Linear guides are shipped with the carriage on the rail, and it must not roll off on the way. Something at each end has to stop it.

- Place: the outermost screw recess, 6 mm across and 3.5 mm deep, with a mouth chamfered to 6.3 mm. A 3.5 mm hole goes on below.
- The rail's top is 9 mm wide.
- The carriage weighs 26 g. Its flat rubber end face starts 0.5 mm above the rail's top and ends 3 mm above it. The stop must meet that face without marking it.
- The customer pushes it in and pulls it out by hand, without tools, and may reuse it.
- It should take little of the carriage's stroke.
- Two per guide, 100,000 a year, at very low cost.

A soft piece that grips by its own squeeze needs no tools and marks nothing, so I mould it in TPE.

The stem is 6.2 mm across and carries eight ribs that reach 6.5 mm. In the 6 mm recess the ribs are squeezed by 0.25 mm a side, which forgives tolerances better than a plain stem as tight. A 3.4 mm hollow lets the stem give and keeps its wall near 1.4 mm. At 3.2 mm long it stops short of the recess's floor, and a 0.6 mm lead-in finds the mouth.

The head is 8.8 mm across, just inside the rail's width, and stops the carriage 4.4 mm short of the hole's centre. It is 2.7 mm high: it overlaps the carriage's face by 2.2 mm, and fingers can grip it. Its top edge is rounded.

The mould parts under the head, and its core forms the hollow.

The part in build123d (millimetres):

```python
"""Stop plug."""

from build123d import *

DRAFT = 0.6  # of the mouldings
PLUG_D, PLUG_H, PLUG_ROUND = 8.8, 2.7, 0.6
STEM_D, STEM_L, STEM_LEAD = 6.2, 3.2, 0.6
STEM_RIBS, STEM_RIB_D, RIB_TIP_D = 8, 1.2, 6.5  # ribs that the counterbore squeezes
HOLLOW_D, HOLLOW_DEPTH = 3.4, 3.8

with BuildPart() as plug:
    with BuildSketch():
        Circle(PLUG_D / 2)
    extrude(amount=PLUG_H, taper=DRAFT)
    fillet(plug.edges().sort_by(Axis.Z)[-1], PLUG_ROUND)
    with BuildSketch():
        Circle(STEM_D / 2)
        with PolarLocations((RIB_TIP_D - STEM_RIB_D) / 2, STEM_RIBS):
            Circle(STEM_RIB_D / 2)
    extrude(amount=-STEM_L)
    with BuildSketch(Plane.XZ):
        with Locations((RIB_TIP_D / 2, -STEM_L)):
            RegularPolygon(STEM_LEAD, 4)
    revolve(axis=Axis.Z, mode=Mode.SUBTRACT)
    with BuildSketch(Plane.XY.offset(-STEM_L)):
        Circle(HOLLOW_D / 2)
    extrude(amount=HOLLOW_DEPTH, taper=2 * DRAFT, mode=Mode.SUBTRACT)

result = plug.part
```
